Each of three feed screws in a positioner is held endways by two plain bearings, one on each side of a web. The same part serves in all six places.

- Datum: the screw's axis. Its journal is 3.96 mm across.
- Seat: a round pocket of 9.4 mm, with a notch 3 mm wide in its wall that reaches 6.9 mm from the axis. There is under 2 mm of height for the part.
- On one side a stainless collar, 6 mm across, runs on it, and an 8 × 4.2 mm disc spring presses on its back. On the other side a steel washer, 9 mm across with a 4.3 mm bore, runs on it.
- Preload is 36 N. A knob forced against its stop gives up to 1.4 kN, and this must leave no dents that can be felt afterwards.
- It must not turn with the screw. Greased at assembly, turned slowly by hand.
- 900 a year.

The rare overload decides this piece, not the running load. Under the 6 mm collar the ring bears on 13.1 mm², so 1.4 kN is 107 MPa. Flat, hard-rolled phosphor bronze takes that, where the balls of a small thrust bearing would dent their races.

The ring is cut from 1.5 mm sheet, and the rolled faces are the bearing faces, so nothing needs machining. It is 8 mm across, the same as the spring behind it. The 4.4 mm bore clears the journal, which therefore runs only in the web.

A round-ended lug, 2.8 mm wide, reaches 6.8 mm from the axis into the notch. It keeps the ring still, so that the screw turns on the greased face and doesn't wear the spring or the seat. The ring is the same on both faces, so it can't go in upside down.

The part in CadQuery (millimetres):

```python
"""Thrust ring. The collar of the screw runs on the inner one, and the washer under the knob on the outer one."""

import cadquery as cq

THRUST_D = 8
THRUST_BORE = 4.4
THRUST_T = 1.5
LUG_AT = 5.4
LUG_W = 2.8


def lug(width):
    """Reaches from the axis toward -Y, into the notch of the seat."""
    return (
        cq.Workplane("XY")
        .pushPoints([(0, -LUG_AT / 2)])
        .slot2D(LUG_AT + width, width, 90)
        .extrude(THRUST_T)
    )


ring = (
    cq.Workplane("XY")
    .circle(THRUST_D / 2)
    .extrude(THRUST_T)
    .union(lug(LUG_W))
    .cut(cq.Workplane("XY").circle(THRUST_BORE / 2).extrude(THRUST_T))
)

result = ring
```
